Inside a cooking machine a horizontal sheet shelf has openings through which a fitter reaches the bolts above. In use each opening must be closed, so that no finger reaches the electrics above the shelf and spills don't pour through.

Requirements, measured from the middle of the opening:
- The opening is 60 mm wide and 100 mm long, with 10 mm corner radii.
- The shelf has two captive M4 threads at 15 mm left and right, 58 mm in front of the middle. They are entered from below.
- Hands come from below and may push upward; only stray drips fall from above.
- It is removed rarely, with a hand tool, and must resist sauces and cleaning agents.
- 800 are needed a year.

Fingers push from below, so the cover lies against the underside of the shelf. A push then presses it onto the rim of the opening instead of loading the screws.

A flat plate does the job: 304 sheet 1.5 mm thick, laser-cut, with no folds. It measures 70 × 118 mm with 5 mm corners, which laps the opening by 5 mm at each side. The threads lie in front of the opening, so the plate is set 6 mm forward of its middle. It laps 15 mm there, enough for the screws, and 3 mm at the back.

Two 4.5 mm clearance holes match the M4 threads and leave 0.25 mm all round for position errors. There is no seal: the plate stops a pour, but a drip can still creep past its edge.

The model, in CadQuery:

```python
"""Hand hole cover."""

import cadquery as cq

SHEET = 1.5
CLEAR = {3: 3.4, 4: 4.5, 5: 5.5, 6: 6.6, 8: 9}  # ISO 273 medium
HAND_COVER = (70, 118)
HAND_COVER_Y = -6
HAND_COVER_SCREWS = [(-15, -58), (15, -58)]


# It keeps fingers and spills from passing the shelf
cover = (
    cq.Workplane("XY")
    .center(0, HAND_COVER_Y)
    .rect(*HAND_COVER)
    .extrude(SHEET)
    .edges("|Z")
    .fillet(5)
    .cut(
        cq.Workplane("XY")
        .pushPoints(HAND_COVER_SCREWS)
        .circle(CLEAR[4] / 2)
        .extrude(SHEET)
    )
)

result = cover
```
